Cable looms run along the underside of a field robot's steel frame, and something has to hold them up at eight places. At each place a 40 mm wide lengthwise rail crosses 40 mm wide tubes that continue on both sides of it, all flush below. Measured across from the rail's centre, outboard positive, the cables lie between -56 and +30 mm and reach 35 mm below the tubes. The thickest is 16 mm. They weigh less than 50 N at any one hanger, but shake as the robot drives, and their jackets mustn't be cut. Mud and rain reach this spot. Yearly need: 160.

Fifty newtons is next to nothing, so the part is shaped by the cables and by its welding. A flat U is laser cut from 4 mm S235 and stands across the loom, with the frame itself closing the top.

Inside it is 91 mm wide and 36 deep, which holds two layers of cable with a little play. The limbs and the floor are 8 mm wide. Each limb meets a cross tube beside the rail, one inboard and one outboard, and is welded there.

The inner corners have a radius of 4 and the outer ones 12. No folding is needed, and the part has no left or right.

Laser cutting leaves the opening's edges square, and a shaking cable would chafe through its jacket on them. They are therefore ground to a radius of 1 mm on both faces before the hanger is welded on. Bare S235 would rust here, so the hanger is powder coated together with the frame after welding.

CAD program (FreeCAD, mm):

```python
"""Cable hanger, with x across the loom and y up. y = 0 is the frame's underside, and x = 0 lies 14.5 inboard of the rail's centre.
HANGER_X is measured from the robot's middle, from which the rail's centre is 390 away."""

import FreeCAD as App
import Part
from FreeCAD import Vector


def block(x, y, z, radius):
    """A block between pairs of coordinates, with rounded upright edges at its low y side."""
    box = Part.makeBox(x[1] - x[0], y[1] - y[0], z[1] - z[0], Vector(x[0], y[0], z[0]))
    middle = (z[0] + z[1]) / 2
    upright = [e for e in box.Edges
               if abs(e.CenterOfMass.z - middle) < 0.01 and abs(e.CenterOfMass.y - y[0]) < 0.01]
    return box.makeFillet(radius, upright)


def pair(half):
    return (-half, half)


HANGER, HANGER_X, HANGER_DEEP, HANGER_W = 4, (330, 421), 36, 8
EDGE_R = 1  # ground on the opening's edges before welding, to spare the cables' jackets

half = (HANGER_X[1] - HANGER_X[0]) / 2
part = block(pair(half + HANGER_W), (-HANGER_DEEP - HANGER_W, 0), pair(HANGER / 2), 12)
part = part.cut(block(pair(half), (-HANGER_DEEP, 20), pair(HANGER), 4))

opening = []
for e in part.Edges:
    c = e.CenterOfMass
    if abs(c.x) < half + 1 and c.y > -HANGER_DEEP - 1 and abs(c.z) > HANGER / 4:
        opening.append(e)
result = part.makeFillet(EDGE_R, opening)

Part.show(result)
```
